In a hand-held induction head, one part locates everything round the coil. Datum: the coil's back at z 0 on the axis, with z pointing away from the bottle, in mm.
- Coil: 104 across, eye 20, 6 thick, below z 0; it may reach 80 °C. Its leads leave at radius 48.5, 90°, and through the eye at 270°.
- Six ferrite bars, 38 x 10 x 5 with 1% scatter, lie radially behind it, centred on radius 32.5, every 60° from 0°.
- Thermistor, 12 x 5 x 3: touches the coil's back at radius 30, 210°.
- Face cover: rim 112 outside and 108 inside, at z 0; its inner face at z -9.5 needs a prop in the middle against 50 N.
- Head body: rim 112 outside, 107.6 inside. Its three 2.9 x 9.5 tapping screws come from above on radius 40, at 30°, 150° and 270°, through seats 2 mm thick with their undersides at z 10.5. They must stay clear of live parts.
- 20,000 a year.

Everything hangs on a 2 mm disc, 112 mm across, injection moulded in PBT-GF30 V0 for stiffness near the hot coil and for welding to the cover.

Below, a tongue 1.5 mm deep enters the cover's rim for the weld. A pointed ridge 0.5 mm high runs all round the disc's underside, over the middle of the cover's 2 mm rim. Without it, tongue and disc would only touch the cover, with no material to spare for the melt, and the weld couldn't be trusted to hold the cover over the live coil. The tongue has 0.2 mm of play all round, since the scatter of two mouldings both drawn 108 mm across could jam it before the ridge meets the rim. A hollow hub passes through the coil's eye down to the face, which it meets once the ridge has melted. Its ring of about 80 mm² carries 50 N at 0.6 MPa. A slot 4 mm wide in its side lets the inner lead into the bore and up.

Above, low walls form six pockets, open toward the hub, with 0.8 mm to spare across each bar, which takes the ferrites' scatter. Three bosses stand between the bars. Their holes end at the disc, so no screw can reach the coil. The outer lead has a 3.6 mm hole, and a window lets the thermistor touch the winding.

A lip 3 mm high inside the body's rim keeps drips that enter the seam out of the body. All features lie along the pull.

The part in FreeCAD (millimetres):

```python
"""Coil former. It is built with the coil's back at z = 0; the constants ending in _Z are heights above the cover's outer face."""

import math
import FreeCAD as App
import Part
from FreeCAD import Vector

BOSS_R = 3
PILOT = 2.3
HEAD_R, HEAD_WALL, FACE_T = 56, 2.2, 2
COIL_D, COIL_EYE, COIL_H, FORMER_T = 104, 20, 6, 2
COIL_Z = 5.5
FORMER_Z = COIL_Z + COIL_H
SEAM_Z = FORMER_Z + FORMER_T
WELD_H, LIP_H, LIP_T = 1.5, 3, 1.2  # the former's tongue centres the cover for the weld; its lip keeps drips out of the body
RIDGE_H, TONGUE_PLAY = 0.5, 0.2  # the ridge melts for the weld; the play lets it reach the cover's rim
FERRITE, FERRITE_R, FERRITES = (38, 10, 5), 32.5, 6
HEAD_SCREWS, HEAD_BOSS_Z = [(40, angle) for angle in (30, 150, 270)], SEAM_Z + 8.5  # from above, into blind bosses
LEAD_HOLE = Vector(0, COIL_D / 2 - 3.5, 0)
PROBE, PROBE_AT = (12, 5, 3), (30, 210)  # the thermistor, on the coil's back: heating stops above 75 C, or if one of its leads breaks


def polar(shape, radius, angle):
    """A copy of the shape moved out along x by the radius, then turned about z."""
    return shape.translated(Vector(radius, 0, 0)).rotated(Vector(0, 0, 0), Vector(0, 0, 1), angle)


def pin(r, start, end, draft=1.0):
    """A cone about z with radius r at height start, widening toward end by the draft."""
    height = abs(end - start)
    wide = r + height * math.tan(math.radians(draft))
    base, axis = Vector(0, 0, start), Vector(0, 0, end - start)
    return Part.makeCone(r, wide, height, base, axis) if draft else Part.makeCylinder(r, height, base, axis)


def outline(width, length, r, z):
    """A centred rectangle at height z, with its corners rounded by r."""
    x, y = width / 2 - r, length / 2 - r
    corners = [Vector(x, y, z), Vector(-x, y, z), Vector(-x, -y, z), Vector(x, -y, z)]
    if not r:
        return Part.makePolygon(corners + corners[:1])
    arcs = [Part.makeCircle(r, c, Vector(0, 0, 1), 90 * i, 90 * i + 90) for i, c in enumerate(corners)]
    edges = []
    for i, arc in enumerate(arcs):
        following = arcs[(i + 1) % 4]
        edges += [arc, Part.makeLine(arc.Vertexes[-1].Point, following.Vertexes[0].Point)]
    return Part.Wire(edges)


def block(width, length, r, start, end, draft=1.0):
    """A rounded block with these sizes at height start, widening toward end by the draft."""
    more = abs(end - start) * math.tan(math.radians(draft))
    wires = []
    for z, grow in ((start, 0), (end, more)):
        wires.append(outline(width + 2 * grow, length + 2 * grow, r + grow if r else 0, z))
    return Part.makeLoft(wires, True, True)


def former_bore():
    return pin(COIL_EYE / 2 - 2, FACE_T - FORMER_Z, FORMER_T)


tongue, lip, boss_top = HEAD_R - FACE_T, HEAD_R - HEAD_WALL - 0.3, HEAD_BOSS_Z - FORMER_Z
parts = [
    pin(tongue - TONGUE_PLAY, 0, -WELD_H, -1.5).cut(pin(tongue - LIP_T, 0, -WELD_H)),
    pin(HEAD_R - FACE_T / 2, -RIDGE_H, 0, 30).cut(pin(HEAD_R - FACE_T / 2, -RIDGE_H, 0, -30)),  # pointed ridge over the middle of the cover's rim
    pin(lip, FORMER_T, FORMER_T + LIP_H, -1).cut(pin(lip - LIP_T, FORMER_T, FORMER_T + LIP_H)),
]

# a pocket for each ferrite
length, width = FERRITE[0] + 0.8, FERRITE[1] + 0.8
pocket = Part.makeBox(length + 2 * LIP_T, width + 2 * LIP_T, 2,
                      Vector(FERRITE_R - length / 2 - LIP_T, -width / 2 - LIP_T, FORMER_T))
pocket = pocket.cut(Part.makeBox(length, width, 2, Vector(FERRITE_R - length / 2, -width / 2, FORMER_T)))
pocket = pocket.common(pin(lip - LIP_T / 2, FORMER_T, FORMER_T + 2, 0))
pocket = pocket.cut(pin(FERRITE_R / 2, FORMER_T, FORMER_T + 2, 0))
parts += [polar(pocket, 0, i * 360 / FERRITES) for i in range(FERRITES)]

boss = pin(BOSS_R, boss_top, FORMER_T).cut(pin(PILOT / 2 + 0.05, boss_top, FORMER_T, -0.55))
parts += [polar(boss, radius, angle) for radius, angle in HEAD_SCREWS]
parts.append(pin(COIL_EYE / 2 - 0.3, 0, FACE_T - FORMER_Z, -1))  # hub, which props the face

former = pin(HEAD_R, 0, FORMER_T, 0).multiFuse(parts)
former = former.cut(pin(1.8, -1, FORMER_T + 1, 0).translated(LEAD_HOLE))
former = former.cut(polar(block(PROBE[0] + 0.6, PROBE[1] + 0.6, 0.5, 0, FORMER_T), *PROBE_AT))
former = former.cut(former_bore())
former = former.cut(block(4, 5, 0, -0.5, -FORMER_Z).translated(Vector(0, -COIL_EYE / 2, 0)))  # way for the inner lead

result = former.removeSplitter()
Part.show(result)
```
